Propane vapour returns from a freezer coil to a compressor in the base of a counter. For service, the compressor is drawn 470 mm forward with the circuit still shut. Design this pipe. Zero: cabinet's middle (x), mid-depth, positive to the rear (y), floor (z), in mm.

- Start: a coupling for 10 mm tube at x 465, y 228, z 422. The pipe leaves to the rear through the cabinet's back.
- End: over the compressor's 8 mm stub, x 285, z 160, with 8 mm overlap from its rear end at y 215; brazed.
- Above z 255 the pipe has only the space from y 320 to the rear cover at y 350.
- Below, it may use x 85 to 455, y 190 to 350, z 80 to 250, but must clear two things there: the compressor's hot gas pipe, at x 108 to 153 up to y 215, and its sealed charging stub, at x 256 to 264 up to y 205.
- Insulation makes it 24 mm thick.
- A thinner pipe is soldered along it.
- 2,000 a year.

Drawing the compressor out with the circuit shut means the pipe itself must give 470 mm. A straight drop would kink, so I wind it three times round in the free space behind the compressor, as a soft spring. The turns are 340 x 130 mm. Spread over some twelve straights, each has to give about 40 mm.

Every corner steps 8 mm forward, so the turns lie 32 mm apart and the 24 mm insulation clears itself by 8 mm from turn to turn. Beside the straight drop it only just clears, by under 1 mm.

Soft copper bends without springing back hard, and brazes to the stub. It takes a set each time, so the number of pulls is limited and has to be tested.

The tube is 10 mm outside and 8.1 mm inside: it fits the coupling and slips over the 8 mm stub without a separate socket. All bends have a 20 mm radius, twice the diameter, so a tube bender makes the whole pipe with one tool. Stretched out it is about 3.6 m long.

The part in CadQuery (millimetres):

```python
"""Lower suction line."""

import math

import cadquery as cq

PITCH, FRONT_Z = 276, 280                       # drawer pitch, bottom of the lower front
LEVELS = (FRONT_Z + 26, FRONT_Z + 26 + PITCH)
FIX_Y = 20
TUBE_PITCH = 24
TUBE_OUT = 12
SOCKET = 8
COIL_HALF = 142
COLD_X = 501
COLD_Z = 104
TAIL_L = 60
PORT_X = COLD_X - 1.5 * TUBE_PITCH
SET_X = (285, -285)
PUMP_Y = 110
SUCTION_Z = 160
CHASE = 337
LOOP_X, LOOP_Z, LOOP_TURNS, LOOP_STEP = ((100, 440), (-160, -410)), (100, 230), 3, 8          # service loops


def rounded_path(path, radius):
    """A polyline in space with an arc at every corner."""
    points = [cq.Vector(*p) for p in path]
    edges, start = [], points[0]
    for before, corner, after in zip(points, points[1:], points[2:]):
        u, v = (before - corner).normalized(), (after - corner).normalized()
        half = u.getAngle(v) / 2
        reach = radius / math.tan(half)
        a, b = corner + u * reach, corner + v * reach
        middle = corner + (u + v).normalized() * (radius / math.sin(half) - radius)
        edges += [cq.Edge.makeLine(start, a), cq.Edge.makeThreePointArc(a, middle, b)]
        start = b
    edges.append(cq.Edge.makeLine(start, points[-1]))
    return cq.Wire.assembleEdges(edges)


def pipe(path, d, bore, radius):
    """A tube along a path with rounded corners."""
    plane = cq.Plane(origin=path[0], normal=cq.Vector(*path[1]) - cq.Vector(*path[0]))
    section = cq.Workplane(plane).circle(d / 2)
    if bore:
        section = section.circle(bore / 2)
    return section.sweep(rounded_path(path, radius), transition="transformed")


TUBE_END = COIL_HALF + TUBE_OUT
HALF = TUBE_PITCH / 2
TAIL_Y = FIX_Y + TUBE_END - SOCKET
JOINT_Y = TAIL_Y + TAIL_L + 1                               # middle of the coupling that joins this pipe to the coil's tail without a flame
STUB_Y = PUMP_Y + 105


def service_loop(k, ahead=0):
    """Down the chase and three times round behind the compressor: a soft spring that lets the compressor come out 470 with the circuit shut."""
    (inner, outer), (low, high), y = LOOP_X[k], LOOP_Z, CHASE - ahead
    corners = [(inner, low), (outer, low), (outer, high), (inner, high)] * LOOP_TURNS + [(inner, SUCTION_Z)]
    return [(inner, y, LEVELS[k] + COLD_Z + HALF)] + [(x, y - LOOP_STEP * i, z) for i, (x, z) in enumerate(corners)]


def suction_line(k):
    x, loop = SET_X[k], service_loop(k)
    z, y = loop[0][2], loop[-1][1]
    return [(PORT_X, JOINT_Y + 1, z), (PORT_X, CHASE, z), *loop, (x, y, SUCTION_Z), (x, STUB_Y - SOCKET, SUCTION_Z)], 10, 8.1, 20


k = 0

result = pipe(*suction_line(k))
```
